- Floor of a shallow desk drawer for paper or a laptop.
- Four boards surround it, 345.6 × 413 mm apart inside. Each has a groove, 5 mm deep and 5.2 mm wide, which starts 4 mm above the boards' lower edges.
- The floor may not hang below those edges: the drawer moves 1.5 mm above the frame.
- At least 30 mm of the boards' 42 mm height must stay free above it.
- It should also keep the drawer square, as the boards have only small corner joints.
- Load: 30 N, spread.
- Heated room, 30 to 65 % humidity; 2,000 a year.

Plywood hardly moves with humidity, so it can be glued into all four grooves. That makes it the plate which keeps the drawer square.

A plain 5 mm sheet would carry 30 N, with well under 1 mm of sag. But sheet thickness varies, and the groove allows only 0.2 mm. I take 9 mm sheet and rout a 4 mm rebate round the underside. The remaining tongue is 5 mm thick and is measured from the router's table, with the upper face down. It fits whatever the sheet's thickness. The sag drops to about a sixth.

The thicker middle fills the space below the grooves and, at 9 mm, ends level with the boards' lower edges. A thicker sheet would hang below them by its excess, so any sheet over 9 mm is first sanded down to 9 mm on its underside. Above it, 33 mm stays free.

The outline is 354.6 × 422 mm, so each tongue enters its groove by 4.5 mm and has 0.5 mm of play at the end. The middle part is 0.5 mm clear of the boards all round, so the parts close without force.

The model, in OpenSCAD:

```openscad
// Drawer bottom.

$fn = 96;

notch_w = 401;
lip_t = 6; // lock joint
lock_slot = 6;
lock_tongue = 8;
front_t = lip_t + lock_slot + lock_tongue;
slide_l = 450;
slide_t = 12.7;
push = 3;
slide_back = push + 1; // behind the front's lip
side_l = slide_back + slide_l;
side_t = 15;
back_in = 12;
housing = 5;
play = 0.5;
box_w = notch_w - 2 * slide_t;
inner_w = box_w - 2 * side_t;
back_y = lip_t + side_l - back_in; // from the drawer's face to the rear of its back
inner_l = back_y - side_t - front_t;
bottom_t = 9;
bottom_rebate = 4;
bottom_l = inner_w + 2 * (housing - play);
bottom_w = inner_l + 2 * (housing - play);
eps = 0.01;

module bottom() {
    union() {
        translate([0, 0, (bottom_rebate + eps) / 2])
            cube([bottom_l - 2 * housing, bottom_w - 2 * housing, bottom_rebate + eps], center = true);
        translate([0, 0, (bottom_rebate + bottom_t) / 2])
            cube([bottom_l, bottom_w, bottom_t - bottom_rebate], center = true);
    }
}

bottom();
```
